- Carries covers, three thrusters and spine on a net-cleaning robot, in sea water; 30 a year.
- Datum: X from centreline, Y forward, Z=0 under the covers.
- Ducts, 226 mm, at (0;892), (±545;260): M6 at ±96.2 both ways, 600 N down each.
- Side walls at X±780: M6 along X, Z-6, Y200/380/790/870.
- Supports below, M6: (±117;266/320/727), (±420;811/900).
- Spine, M10 from below: (±36;440/720), pulled up by 3.9 kN at Y600. Tail, M6: (±31;247).
- Covers: M6 (±502/±600;53), (±135;170/390 from below); M8 (±758;757/905). Nose, from below: 4.2 mm screws (±160;958), (±230/±385;956).
- Lamps, M6: (±551;53), (±66;1050). Camera, M6: (0;1080).
- Grille strips, M4: (±72/±774;476/674). Grille tabs, 10x4: (±126;1010).
- M8 rod nuts: (±720;260), (±361/±603;883).
- Keep Y410–740 open for water between the strips, but for the supports at Y727.
- Rear limits: covers' lip to Y150, to Y35 at X435–675; stern plate to Y166 at X<58.
- Front limits: bow grille from Y940 at X426–780; nose vents from Y979 at X179–350; nose shell from Y1121 at X0, Y1047 at X130.

Nearly every neighbour meets this part on its upper or lower face, so it is a flat plate: 12 mm 6061-T6, laser-cut, drilled and tapped in a jig, then anodised against the salt. At 30 a year that needs no tool beyond the jig.

The thickness gives M6 screws two diameters of thread from above, and leaves 3 mm beside those that enter its edges from the walls.

The handle's pull sets the middle band. It is 176 mm wide between the two water openings, and spans 407 mm between supports. The 3.9 kN bends it with 146 N m. At the spine's two screw holes the section modulus is 154 × 12² / 6 = 3,700 mm³, so it sees 40 MPa, far below the alloy's yield of about 240.

The duct holes are 228 mm, for 1 mm of room all round. The rear edge follows the covers' lip at 3 mm. Round holes of 30 mm let the rod nuts at Y260 through, and 11.5 mm holes take the grille's tabs. Six more windows are cut beside the ducts; the front four let the other rod nuts through.

The part in CadQuery (millimetres):

```python
"""Top frame. Carries the covers, the three ducts and the spine. Z = 0 is its lower face here, 12 mm below the brief's datum."""

from math import cos, radians, sin
import cadquery as cq

PLATE_T = 12  # every frame plate
BAY = 780  # half the room between the side walls
FRAME_SCREWS_Y = (200, 380, 790, 870)
KEEL_X = 117
KEEL_TOWER = 715
KEEL_SCREWS_Y = (266, 320, 727)
RIB_X = 420
RIB_SCREWS_Y = (811, 900)
RIB_OUT = RIB_X + PLATE_T / 2
INTAKE_Y = 1012
INTAKE_T = 4
INTAKE_TAB_X = 126
INTAKE_TAB_HOLE = 11.5
SEAM_Y = 940
WINDOW_REAR, WINDOW_FRONT = 410, 740
SPINE_HALF = 64
SPINE_SCREWS = [(x, y) for x in (-36, 36) for y in (440, 720)]
TAIL_SCREWS = [(-31, 247), (31, 247)]
REAR_EDGE, LOBE_ROOT, LOBE_TIP = 115, (350, 730), (435, 675)
LIP_W = 35
LOBE_SCREWS, REAR_LAMP = [(502, 53), (600, 53)], (551, 53)
COVER_SCREWS = [(135, 170), (135, 390)]  # from below
FRONT_SCREWS = [(758, 757), (758, 905)]
NOSE_SCREWS = [(160, 958), (230, 956), (385, 956)]
STRIP = 22  # section of the white strips
STRIP_X = (SPINE_HALF + 2 + STRIP / 2, BAY - STRIP / 2)
STRIP_SCREW_X = 5
WINDOW_SCREWS_Y = (-99, 99)
NOSE_DUCT, REAR_DUCT = (0, 892), (545, 260)
DUCTS = [NOSE_DUCT, (-REAR_DUCT[0], REAR_DUCT[1]), REAR_DUCT]
DUCT_HOLE = 228
LUG_R = 136
STERN_FLOAT_BOLT = (720, 260)
NOSE_CAMERA = (0, 1080)
NOSE_LAMP = (66, 1050)
PITCH = {3: 0.5, 4: 0.7, 5: 0.8, 6: 1, 8: 1.25, 10: 1.5, 12: 1.75, 16: 2}
DRILL_POINT = 0.3  # of a twist drill, in diameters
CLEARANCE = {3: 3.4, 4: 4.5, 5: 5.5, 6: 6.6, 8: 9, 10: 11, 12: 13.5, 16: 17.5}
SIDES = (-1, 1)


def tapped(d, depth):
    """The cutter of a blind tapped hole that enters at the origin, along -x."""
    core = d - PITCH[d]
    drilled = depth + 2 * PITCH[d]
    return (
        cq.Workplane("XY")
        .polyline([(0, 0), (0, d / 2), (-depth, d / 2), (-depth, core / 2), (-drilled, core / 2), (-drilled - DRILL_POINT * core, 0)])
        .close()
        .revolve(360, (0, 0), (1, 0))
    )


def outline(points):
    """A plate through (u, v) or (u, v, corner radius)."""
    plate = cq.Workplane("XY").polyline([p[:2] for p in points]).close().extrude(PLATE_T)
    for u, v, radius in (p for p in points if len(p) == 3):
        plate = plate.edges(cq.selectors.NearestToPointSelector((u, v, PLATE_T / 2))).fillet(radius)
    return plate


def window(u0, u1, v0, v1, radius):
    return outline([(u0, v0, radius), (u1, v0, radius), (u1, v1, radius), (u0, v1, radius)])


def both_halves(points):
    """The right half of an outline, from the centre line round to the centre line, and its mirror image."""
    return points + [(-p[0], *p[1:]) for p in reversed(points) if p[0]]


def circle_of(radius, count, start=0):
    return [(radius * cos(radians(start + 360 * k / count)), radius * sin(radians(start + 360 * k / count))) for k in range(count)]


def mirrored(points):
    return [(s * x, y) for x, y in points for s in SIDES]


LUGS = circle_of(LUG_R, 4, 45)
WINDOW_MID = (WINDOW_REAR + WINDOW_FRONT) / 2
STRIP_SCREWS_X = (STRIP_X[0] - STRIP_SCREW_X, STRIP_X[1] + STRIP_SCREW_X)
COLLAR_SCREWS = [(x + u, y + v) for x, y in DUCTS for u, v in LUGS]

# diameter and places of the holes right through the plate
top_frame_holes = [
    (DUCT_HOLE, DUCTS),
    (30, mirrored([STERN_FLOAT_BOLT])),
    # tapped
    (6, COLLAR_SCREWS + mirrored(LOBE_SCREWS) + TAIL_SCREWS),
    (8, mirrored(FRONT_SCREWS)),
    (4, mirrored([(x, WINDOW_MID + y) for x in STRIP_SCREWS_X for y in WINDOW_SCREWS_Y])),
    # passing
    (CLEARANCE[6], mirrored([(KEEL_X, y) for y in KEEL_SCREWS_Y] + [(RIB_X, y) for y in RIB_SCREWS_Y]
                            + [REAR_LAMP, NOSE_LAMP, *COVER_SCREWS]) + [NOSE_CAMERA]),
    (CLEARANCE[10], SPINE_SCREWS),
    (CLEARANCE[4], mirrored(NOSE_SCREWS)),
    (INTAKE_TAB_HOLE, mirrored([(INTAKE_TAB_X, INTAKE_Y - INTAKE_T / 2)])),
]

rear, toe, inner, tab = REAR_EDGE + LIP_W + 3, LIP_W + 3, STRIP_X[0] + STRIP / 2, KEEL_X + 16
opening = [(inner, WINDOW_REAR), (BAY - STRIP, WINDOW_REAR), (BAY - STRIP, WINDOW_FRONT + 2), (tab, WINDOW_FRONT + 2), (tab, KEEL_TOWER), (inner, KEEL_TOWER)]

frame = outline(both_halves([
    (SPINE_HALF + 2, 180, 6), (SPINE_HALF + 2, rear), (LOBE_ROOT[0] + 20, rear, 50), (LOBE_TIP[0] + 20, toe, 15), (LOBE_TIP[1] - 25, toe, 15),
    (LOBE_ROOT[1] - 25, rear, 50), (BAY, rear), (BAY, SEAM_Y - 2), (RIB_OUT, SEAM_Y - 2), (RIB_OUT, 970, 6), (170, 970, 20),
    (130, 1034, 20), (30, NOSE_CAMERA[1] + 18, 20),
]))
for s in SIDES:
    frame = frame.cut(outline([(s * x, y, 8) for x, y in opening]))
    for x0, x1, y0, y1 in ((150, 400, 190, 370), (160, 390, 785, 905), (450, 730, 785, 905)):
        frame = frame.cut(window(s * x0, s * x1, y0, y1, 25))

for d, points in top_frame_holes:
    frame = frame.faces(">Z").workplane(origin=(0, 0, PLATE_T)).pushPoints(points).hole(d)

side_screws = tapped(6, 18).translate((BAY, 0, PLATE_T / 2)).mirror("YZ", union=True)
for y in FRAME_SCREWS_Y:
    frame = frame.cut(side_screws.translate((0, y, 0)))

result = frame
```
